A piston with a seal 50.6 across when free runs at up to 1 m/s in this tube, which closes the air chamber of a 50 mm bore cylinder. Two covers stand 181 mm apart and squeeze it with 22.5 kN. From each end a spigot 49.9 across reaches 5 mm in, with an O-ring in a groove from 1.5 to 3.5 mm. Four M8 tie rods pass outside, 32.9 mm from the axis. The air is at 1 MPa, or 1.5 on test, and a switch outside must sense a magnet in the piston. The length sets the stroke, so it needs to hold 0.1 mm. We make 20,000 a year, in several lengths.

The switch rules out ordinary steel, so the barrel is aluminium 6063-T6. Precision-drawn tube comes with a bore fit for a seal, and a new length needs no new tool, only other settings of the saw and of the lathe that faces the ends to 0.1 mm and turns their lead-ins. The tube is drawn to 50.04, and hard anodising closes it to 50 while giving the seal a hard track.

With 55 outside, the wall is 2.48 mm. At 1.5 MPa the hoop stress is only 15 MPa; the squeeze matters more, with 22,500 N on 305 mm² of end face, or 74 MPa. The M8 threads still pass with 1.4 mm to spare.

Each mouth opens at 25 degrees to 51.3 mm, wider than the free seal, so the seal slides in uncut. This lead-in is 1.4 long and ends just before the O-ring's groove.

CAD program (OpenSCAD, mm):

```openscad
// Barrel.

$fn = 96;

BORE = 50;
STROKE = 150;  // +1/0
BODY = 94 + STROKE;
COVER = 31.5;
BARREL_D = 55;
BARREL_BORE = BORE + 0.04;  // as drawn; hard anodising closes it to 50 H8
BARREL = BODY - 2 * COVER;
BARREL_LEAD = 1.4;  // eases the seals in
LEAD_ANGLE = 25;

mouth = BARREL_BORE / 2 + BARREL_LEAD * tan(LEAD_ANGLE);

module barrel() {
    rotate_extrude()
        polygon([
            [mouth, 0],
            [BARREL_D / 2, 0],
            [BARREL_D / 2, BARREL],
            [mouth, BARREL],
            [BARREL_BORE / 2, BARREL - BARREL_LEAD],
            [BARREL_BORE / 2, BARREL_LEAD]
        ]);
}

barrel();
```
